Job: press a welding torch into its holder, so that the torch can be taken out sideways. The datum is the torch's axis, with x pointing into the holder.

- Between torch and clamp is an insulating sleeve, Ø34, with a rim at each end; 30.2 mm are free between the rims.
- The holder takes the other half of the sleeve. It is 52 mm wide, and its face lies at x = 0.5.
- It has four M4 threads at y = ±21, z = ±8, for 7.5 mm of screw.
- The sleeve must be squeezed tight.
- The torch weighs about 1.1 kg and its tip is 300 mm below the clamp's middle. A crash sensor in the torch limits knocks.
- Spatter falls on it. 600 a year.

If the two halves met, the screws would press metal on metal and leave the sleeve loose. This half therefore ends at x = −0.5, which leaves a 1 mm gap for the squeeze.

It is 30 mm high to fill the space between the sleeve's rims, and this also stops the sleeve from sliding. The half bore is Ø34 with 5 mm of metal behind its crown. Two screws on each side, 16 mm apart, press evenly along the sleeve and resist the long torch's lever.

The screw heads sit in counterbores that end at x = −12. M4 × 20 screws then reach 7.5 mm into the holder, and spatter has less to stick to. The outer corners are cut by 8 mm. A block of this size is quickly milled from 6061 bar; a casting would need the same bore and holes machined.

CAD program (CadQuery, mm):

```python
"""Clamp cap."""

import cadquery as cq

CLAMP_H = 30
CLAMP_W = 52
CLAMP_CAP = 22
CLAMP_GAP = 1
PINCH_SCREWS = [(y, z) for y in (-21, 21) for z in (-8, 8)]
SLEEVE_D = 34
M4_CLEAR = 4.3
M4_SINK = 7.4
PINCH_SEAT = 12

sleeve = cq.Workplane("XY").circle(SLEEVE_D / 2).extrude(CLAMP_H / 2, both=True)

cap = (
    cq.Workplane("XY", origin=(-CLAMP_CAP, 0, 0))
    .box(CLAMP_CAP - CLAMP_GAP / 2, CLAMP_W, CLAMP_H, centered=(False, True, True))
    .edges("|Z and <X")
    .chamfer(8)
    .cut(sleeve)
    .faces("<X")
    .workplane(origin=(-CLAMP_CAP, 0, 0))
    .pushPoints(PINCH_SCREWS)
    .cboreHole(M4_CLEAR, M4_SINK, CLAMP_CAP - PINCH_SEAT)
)

result = cap
```
